Needed: two a year of the plate that links a wall robot's 100 mm slide to its steering bearing. Datum: steering axis, y along the slide, z = 0 the seats of the bush blocks.
- Four ball-bush blocks below, 42 x 36 mm, at x = ±58, y = −31 and 49. M4 screws come up through each at ±15.25, ±13, and end at z = 5.5. Up to 1,170 N a block.
- Bearing above: outer ring 95 mm across, underside at z = 6, eight M4 screws on an 83 mm circle, the first on x. The inner ring, inside a 66 mm track, must turn freely.
- A bracket below, with M5 threads at (15, −147) and (26, −147), brings 390 N along y, on the line x = 0, z = −16.
- A steering actuator pulls or pushes with 188 N on an M5 screw at (−62, 286).
- A cylinder passes below z = −2; the actuator lies above z = 8.4.
- Wet air; low mass.

Only 10.4 mm are free between cylinder and actuator, so this is a single plate: 7.94 mm of 6061-T6, milled on both sides and anodised. It lies from z = −1 to 6.94.

On top, a seat 0.94 mm deep centres the bearing. The bearing's own chamfer takes 0.5 mm of the depth, and a lead-in of 0.3 mm would leave only 0.14 mm of wall to guide the ring. So the lead-in is just 0.1 mm, which leaves 0.34 mm. A 72 mm opening under it leaves only the outer ring supported, so the inner one turns free. Below, the bush blocks sit in 1 mm recesses, each against a shoulder at x = ±37, which lines up the two blocks on a shaft. Their screws thread straight into the plate.

A tapering tongue reaches out to the actuator's screw, and a tail 23 mm wide runs down to the bracket. The tongue has two round holes, a window and pockets 5 mm deep, which leave 2.9 mm of floor and full-depth ribs between them. That takes mass out of the part that the slide has to lift.

CAD program (CadQuery, mm):

```python
"""Carriage plate. Its underside, which faces the wall, is z = 0 here and z = -1 in the brief.
GUIDE_H, CARRIAGE_LOW, CARRIAGE_TOP and RING_LOW are heights over the wall."""

import math
import cadquery as cq

CLEAR = {3: 3.4, 4: 4.5, 5: 5.5, 6: 6.6, 22: 22.3}  # ISO 273 for M3 to M6; the last is for another part


def polar(radius, angle):
    return radius * math.cos(math.radians(angle)), radius * math.sin(math.radians(angle))


def mirrored(x, y):
    return [(sx * x, sy * y) for sx in (-1, 1) for sy in (-1, 1)]


TIP_R = 2
HUB_FILLET = 10
POCKET_R = 6
GUIDE_H = 145
GUIDE_X = 58
BUSH_W = 42
BUSH_L = 36
BUSH_AXIS = 15
BUSH_HOLES = mirrored(15.25, 13)
BUSH_ROWS = (-31, 49)  # as far apart as the slide's 100 mm travel leaves room for
BUSHES = [(x, y) for x in (-GUIDE_X, GUIDE_X) for y in BUSH_ROWS]
BUSH_SEAT, BUSH_SEAT_DEPTH = (50, 50), 1  # open to the outside; the block lies against its inner shoulder
BUSH_SEATS = [(x + math.copysign(BUSH_SEAT[0] - BUSH_W, x) / 2, y, *BUSH_SEAT) for x, y in BUSHES]
BUSH_SCREWS = [(x + dx, y + dy) for x, y in BUSHES for dx, dy in BUSH_HOLES]
ROD_BRACKET_Y = -147
ROD_BRACKET_T = 10
TAIL_FROM = 9
TAIL_TO = 32
TAIL_SCREWS = (15, 26)
CARRIAGE_LOW, CARRIAGE_T, CARRIAGE_R, CARRIAGE_SHOULDER = GUIDE_H + BUSH_AXIS - BUSH_SEAT_DEPTH, 7.94, 80, BUSH_ROWS[1] + BUSH_L / 2
CARRIAGE_TOP = CARRIAGE_LOW + CARRIAGE_T
TONGUE_PIN, TONGUE_R = (-62, 286), 11
TONGUE_HOLES, TONGUE_WINDOW = [(-33, 194, 18), (-22, 152, 26)], (-10, 104, 54, 36, 12)
TONGUE_POCKETS, TONGUE_POCKET_DEPTH = [(-58, 144, 26, 132), (0, 67, 62, 26), (-57, 238, 22, 44), (34, 96, 24, 30)], 5  # in the wall side
RING_LOW = 166
RING_D = 95
RING_LEAD_IN = 0.1  # short, as the bearing's chamfer already takes 0.5 of the shallow seat
RING_TRACK = 66
RING_RELIEF = 6
RING_SCREWS = [polar(83 / 2, 45 * i) for i in range(8)]


def seat(d, depth, lead_in):
    """A bore that takes another piece."""
    r = d / 2
    return (
        cq.Workplane("XZ")
        .polyline([(0, -depth), (r, -depth), (r, -lead_in), (r + lead_in, 0), (0, 0)])
        .close()
        .revolve(360, (0, 0, 0), (0, 1, 0))
    )


def pocket(x, y, width, length, radius, depth):
    return cq.Workplane("XY", origin=(x, y, 0)).rect(width, length).extrude(depth).edges("|Z").fillet(radius)


def carriage_blank():
    tail_end, ear_end = ROD_BRACKET_Y - ROD_BRACKET_T / 2 - 2, BUSH_ROWS[0] - BUSH_L / 2 - 1
    ear_x = math.sqrt(CARRIAGE_R**2 - ear_end**2)  # where the ears and the tail meet the round hub
    tail_from_y, tail_to_y = (-math.sqrt(CARRIAGE_R**2 - x**2) for x in (TAIL_FROM, TAIL_TO))
    tip_start, tip_mid, tip_end = (
        (TONGUE_PIN[0] + dx, TONGUE_PIN[1] + dy) for dx, dy in (polar(TONGUE_R, a) for a in (30, 105, 180))
    )
    blank = (
        cq.Workplane("XY")
        .moveTo(*tip_start)
        .threePointArc(tip_mid, tip_end)
        .lineTo(-CARRIAGE_R, CARRIAGE_SHOULDER)
        .lineTo(-CARRIAGE_R, ear_end)  # reaches over the lower bushes
        .lineTo(-ear_x, ear_end)
        .threePointArc(polar(CARRIAGE_R, 250), (TAIL_FROM, tail_from_y))
        .lineTo(TAIL_FROM, tail_end)  # the tail that the slide cylinder pulls
        .lineTo(TAIL_TO, tail_end)
        .lineTo(TAIL_TO, tail_to_y)
        .threePointArc(polar(CARRIAGE_R, 305), (ear_x, ear_end))
        .lineTo(CARRIAGE_R, ear_end)
        .lineTo(CARRIAGE_R, CARRIAGE_SHOULDER)
        .close()
        .extrude(CARRIAGE_T)
    )

    def from_axis(edge):
        return math.hypot(edge.Center().x, edge.Center().y)

    return (
        blank.edges("|Z")
        .filter(lambda e: e.Center().y < -1 and from_axis(e) > CARRIAGE_R + 1)
        .fillet(TIP_R)
        .edges("|Z")
        .filter(lambda e: e.Center().y < -1 and abs(from_axis(e) - CARRIAGE_R) < 0.01)
        .fillet(HUB_FILLET)
    )


def make_carriage_plate():
    plate = carriage_blank()
    # only the bearing's outer ring touches
    plate = plate.cut(cq.Workplane("XY").circle((RING_TRACK + RING_RELIEF) / 2).extrude(CARRIAGE_T))
    for x, y, d in TONGUE_HOLES:
        plate = plate.cut(cq.Workplane("XY").center(x, y).circle(d / 2).extrude(CARRIAGE_T))
    plate = plate.cut(pocket(*TONGUE_WINDOW, CARRIAGE_T))
    for outlines, depth in ((TONGUE_POCKETS, TONGUE_POCKET_DEPTH), (BUSH_SEATS, BUSH_SEAT_DEPTH)):
        for outline in outlines:
            plate = plate.cut(pocket(*outline, POCKET_R, depth))
    plate = plate.cut(seat(RING_D, CARRIAGE_TOP - RING_LOW, RING_LEAD_IN).translate((0, 0, CARRIAGE_T)))
    for d, points in ((4, RING_SCREWS + BUSH_SCREWS), (5, [TONGUE_PIN]), (CLEAR[5], [(x, ROD_BRACKET_Y) for x in TAIL_SCREWS])):
        plate = plate.cut(cq.Workplane("XY").pushPoints(points).circle(d / 2).extrude(CARRIAGE_T))
    return plate


result = make_carriage_plate()
```
